At each end of a floor-cleaning robot's squeegee this part closes the water chamber and holds a soft rubber seal that wipes the floor. It hangs from the underside of a stainless plate 34 mm above the floor, which is 71 mm long from front to back at that end; the seal and its clamping cap are held from outside by two M3 screws, 21 mm above the floor and 26 mm to each side of the middle of that length. Door frames and shelves knock against the seal, the water carries detergent, and 3,000 pieces are needed a year.

The screws decide how far down the wall reaches. They sit 21 mm above the floor; ending the wall 14 mm above it leaves 5.5 mm of steel under each hole, and still keeps the wall well clear of the floor, where only rubber should touch.

That makes a plain rectangle of 71 × 20 mm. It is 4 mm thick, so that an M3 thread finds eight turns in the wall itself. Nuts inside the chamber would stand in dirty water, out of a key's reach.

Stainless 304 matches the plate that it is welded to and bears the detergent uncoated. The blank is laser cut, then tapped. Its corners stay square, so that it fills the chamber's end up to the walls beside it.

The model, in OpenSCAD:

```openscad
// End wall, drawn lying flat: y is the height above the floor, x runs along the wall from its middle, and z is its thickness.

$fn = 96;

SQUEEGEE_FRONT = 244;
SQUEEGEE_END = 315;
SQUEEGEE_Z = 34;
SQUEEGEE_SHEET = 4;
END_FOOT = 10;
END_SCREW_Z = 21;
END_SCREWS = [-26, 26];

length = SQUEEGEE_END - SQUEEGEE_FRONT;
low = END_FOOT + 4;
thickness = SQUEEGEE_SHEET;
d = 3;

module holes(d, places) {
    for (p = places)
        translate(p) circle(d = d);
}

linear_extrude(thickness)
    difference() {
        translate([-length / 2, low]) square([length, SQUEEGEE_Z - low]);
        holes(d, [for (x = END_SCREWS) [x, END_SCREW_Z]]);
    }
```
